A rectangular grid, 830 mm wide and 490 mm deep, presses soft insulation packs onto a fork. At each of its two short ends a bar joins the front and rear bars, which are 15 mm square tubes with their centrelines 475 mm apart. The pack pushes up on the bar with about 80 N spread over its length, 5 million times a year. The grid hangs far out on two arms, so weight counts, and its corners must not tear the packs' film. Underside and top are flush with the neighbouring bars. The yearly need is 40 bars.

The load is small: 80 N spread over 475 mm bends the bar with 4.8 N·m. A 15 mm square tube with 1.5 mm walls has a modulus of about 290 mm³, so the stress is 16 MPa. A 3 mm wall would add more than half to the weight, at the far end of the arms, for strength that is not needed.

The bar is sawn from the same S355 tube as its neighbours and so lies flush with them. Both ends are mitred at 45 degrees, which makes it 490 mm long outside and 460 mm inside. Mitres close the frame's corners without caps, and no open tube end or raw edge faces the film. They also leave the tubes open to each other inside, so this bar needs no vent hole of its own. It is welded in a jig and powder coated with the press.

The part in FreeCAD (millimetres):

```python
"""Press end bar."""

import math
import FreeCAD as App
import Part
from FreeCAD import Vector

WALL = 1.5
BAR = 15
GRID_L = 490


def rounded_bar(w, h, radius, z, length):
    """A solid bar along z, centred on the z axis, with its long edges rounded."""
    bar = Part.makeBox(w, h, length, Vector(-w / 2, -h / 2, z))
    return bar.makeFillet(radius, [e for e in bar.Edges if e.BoundBox.ZLength > length / 2])


def tube(w, h, wall, length, start=0, end=0):
    """A box tube along z, its length measured on the centre line; start and end are mitres across w."""
    outer = rounded_bar(w, h, 2 * wall, -w, length + 2 * w)
    inner = rounded_bar(w - 2 * wall, h - 2 * wall, wall, -w, length + 2 * w)
    piece = outer.cut(inner)

    # side view between the two mitres, wider than the tube
    t_start = math.tan(math.radians(start))
    t_end = math.tan(math.radians(end))
    side = Part.makePolygon([
        Vector(-w, -h, -w * t_start),
        Vector(w, -h, w * t_start),
        Vector(w, -h, length + w * t_end),
        Vector(-w, -h, length - w * t_end),
        Vector(-w, -h, -w * t_start),
    ])
    return piece.common(Part.Face(side).extrude(Vector(0, 2 * h, 0)))


END_BAR = (BAR, BAR, WALL, GRID_L - BAR, -45, 45)

result = tube(*END_BAR)
Part.show(result)
```
